A battery of 49 lithium cells, each 18.4 mm across, 65 mm long and 47 g, needs a part at each end that keeps the cells in a 7 × 7 grid at 20 mm pitch while the craft around it is thrown into water. Taking the cells' end face as datum, copper plates 0.3 mm thick lie on it, with strips 8 mm wide along the cells' centre lines in both directions and 12 mm square openings between them; beyond these a flat foam pad, 4.5 mm thick when free, presses on the pack from a wall that stands 4.5 mm from the datum. The plus pole's insulating ring reaches 5.8 mm from a cell's axis and must stay free. The pack drops into a pocket that is 158 × 144 mm at its floor, with 12.7 mm corners. Yearly need: 2,000.

The foam must push on the cells' rims and not on the welded copper. So 36 pads, 11 mm square and 2.5 mm high, stand in the openings between the strips. They rise 2.2 mm past the copper, and their corners stop 6.4 mm from each cell's axis, clear of the plus pole's ring. The pads alone can't keep 4.5 mm foam off the copper: it has 4.2 mm of room there, so it is squeezed by 0.3 mm however high they are. The foam pad's designer is therefore asked for foam 3 mm thick. Pads 1.5 mm high would leave it 3 mm of room and no squeeze at all; on pads of 2.5 mm it is squeezed to 2 mm, and it lies 1.2 mm clear of the copper at rest. A corner cell rests on only one pad, which is the weakest support in the grid.

The grid is 9 mm deep and 143 mm square, so it enters the pocket. Its bores taper from 18.8 to 18.6 mm, which leaves the cells 0.2 to 0.4 mm of play and lets the mould draw. Smaller holes between the bores keep the walls thin and even.

Flame-retardant PC-ABS suits a part that touches lithium cells. The grid is symmetrical, so one injection mould serves both ends.

CAD program (CadQuery, mm):

```python
"""Cell holder. A grid for the cells' ends, which stop on square pads; the bus plates lie between the pads. z = 0 is the cells' end."""

import math
import cadquery as cq

CELLS = 7
CELL_PITCH = 20
CELL_D = 18.4
HOLDER_H, HOLDER_PAD, HOLDER_PAD_T, HOLDER_RIM = 9, 11, 2.5, 1.5   # the pads squeeze foam 3 thick to 2
HOLDER_W = CELLS * CELL_PITCH + 2 * HOLDER_RIM


def tan(degrees):
    return math.tan(math.radians(degrees))


def drafted(diameter, height, draft=1):
    """A round hole that narrows away from its foot, downward."""
    return cq.Solid.makeCone(
        diameter / 2, diameter / 2 - height * tan(draft), height, dir=cq.Vector(0, 0, -1)
    )


def grid(hole, dx, dy, nx, ny):
    """Copies of a hole in a grid on the holder's top."""
    return (
        cq.Workplane("XY", origin=(0, 0, HOLDER_H))
        .rarray(dx, dy, nx, ny)
        .eachpoint(lambda loc: hole.moved(loc), True)
    )


outline = cq.Sketch().rect(HOLDER_W, HOLDER_W).vertices().fillet(CELL_PITCH / 2 + HOLDER_RIM)
pads = (
    cq.Workplane("XY")
    .rarray(CELL_PITCH, CELL_PITCH, CELLS - 1, CELLS - 1)
    .rect(HOLDER_PAD, HOLDER_PAD)
    .extrude(-HOLDER_PAD_T)
)

holder = (
    cq.Workplane("XY")
    .placeSketch(outline)
    .extrude(HOLDER_H, taper=0.6)
    .cut(grid(drafted(CELL_D + 0.4, HOLDER_H, 0.6), CELL_PITCH, CELL_PITCH, CELLS, CELLS))
    .cut(grid(drafted(6.5, HOLDER_H), CELL_PITCH, CELL_PITCH, CELLS - 1, CELLS - 1))
    .cut(grid(drafted(4.2, HOLDER_H), HOLDER_W - 7.4, CELL_PITCH, 2, CELLS - 1))
    .cut(grid(drafted(4.2, HOLDER_H), CELL_PITCH, HOLDER_W - 7.4, CELLS - 1, 2))
    .union(pads)
)

result = holder
```
